The flywheel shaft of a small desk-top engine is carried by one upright. Datum: the upright's own axis, on the plate's upper face.

- The plate is 1 mm thick. An M4 × 8 screw comes up through it on the axis.
- The shaft runs front to back, 76.5 mm up, in two flanged bearings: 3 mm bore, 7 mm outside, 3 mm wide, with flanges of 8.1 × 0.8 mm at their outer ends. The flanges' outer faces lie 3.0 mm in front of the axis and 6.5 mm behind it.
- A hub of 12 mm diameter turns on the shaft and reaches back to 3.5 mm in front of the axis. The flywheel's back is 8.5 mm in front.
- A crank disc of 16 mm turns 7.0 mm behind the axis.
- A finger on the wheel loads the shaft with 5 N.
- It is in full view. 20,000 a year.

Two small bearings must sit truly in line, so I put both in one 7 mm bore, reamed in a single pass through an aluminium bar. The bar is turned first, then milled and bored.

At 13 mm diameter the column clears the crank by 0.5 mm and the wheel by 2 mm. In front, a 13 mm recess, 4.3 mm deep, gives the hub 0.5 mm of room all round, and the front bearing's flange lies on its floor. Behind, a 9 mm spot face, 0.8 mm deep, takes the other flange flush. Small chamfers lead the bearings in.

The shank narrows to 9.5 mm between 15 and 65 mm up. Under 5 N at the shaft, the stress there stays below 3 MPa.

The foot keeps its full 13 mm to stand steadily. Its M4 thread is 8.5 mm deep for the 7 mm of screw that enters. One screw without a key leaves only friction and the sealant under the foot against twisting.

CAD program (CadQuery, mm):

```python
"""Column. An SF683ZZ bearing is pushed into each end of one H7 bore, up to its flange; hub and crank keep them in."""

from math import radians, tan
import cadquery as cq

PITCH = {2: 0.4, 3: 0.5, 4: 0.7}
FOOT_SCREW = 4
BEARING_D = 7
BEARING_FLANGE_T = 0.8
DRILL_POINT = 118
EDGE = 0.2
COLUMN_D = 13
COLUMN_H = 86
COLUMN_CHAMFER = 0.5
WAIST_FROM, WAIST_TO, WAIST_D, AXLE_H = 15, 65, 9.5, 76.5
FOOT_TAPPED, FOOT_DRILLED = 8.5, 10.5
RECESS_D, RECESS_DEPTH = 13, 4.3  # room for the hub's boss; the front bearing's flange lies on its floor
SPOT_FACE_D, SPOT_FACE_DEPTH = 9, BEARING_FLANGE_T  # the rear bearing's flange lies on it


def point_length(d):
    return d / 2 / tan(radians(DRILL_POINT / 2))


def tapped_hole(thread, tapped, drilled):
    """A blind tapped hole that rises from z = 0."""
    core = thread - PITCH[thread]
    return (
        cq.Workplane("XZ")
        .polyline([
            (0, 0),
            (thread / 2, 0),
            (thread / 2, tapped),
            (core / 2, tapped),
            (core / 2, drilled),
            (0, drilled + point_length(core)),
        ])
        .close()
        .revolve(360, (0, 0, 0), (0, 1, 0))
    )


r = COLUMN_D / 2
column = (
    cq.Workplane("XZ")
    .moveTo(0, 0)
    .lineTo(r, 0)
    .lineTo(r, WAIST_FROM)
    .threePointArc((WAIST_D / 2, (WAIST_FROM + WAIST_TO) / 2), (r, WAIST_TO))
    .lineTo(r, COLUMN_H)
    .lineTo(0, COLUMN_H)
    .close()
    .revolve(360, (0, 0, 0), (0, 1, 0))
    .faces(">Z")
    .chamfer(COLUMN_CHAMFER)
)

# the bearing bore, with the recess in front (-Y) and the spot face at the rear
front, rear = RECESS_DEPTH - r, r - SPOT_FACE_DEPTH
bore = (
    cq.Workplane("XY", origin=(0, 0, AXLE_H))
    .polyline([
        (0, -r),
        (RECESS_D / 2, -r),
        (RECESS_D / 2, front),
        (BEARING_D / 2 + EDGE, front),
        (BEARING_D / 2, front + EDGE),
        (BEARING_D / 2, rear - EDGE),
        (BEARING_D / 2 + EDGE, rear),
        (SPOT_FACE_D / 2, rear),
        (SPOT_FACE_D / 2, r),
        (0, r),
    ])
    .close()
    .revolve(360, (0, 0, 0), (0, 1, 0))
)

result = column.cut(tapped_hole(FOOT_SCREW, FOOT_TAPPED, FOOT_DRILLED)).cut(bore)
```
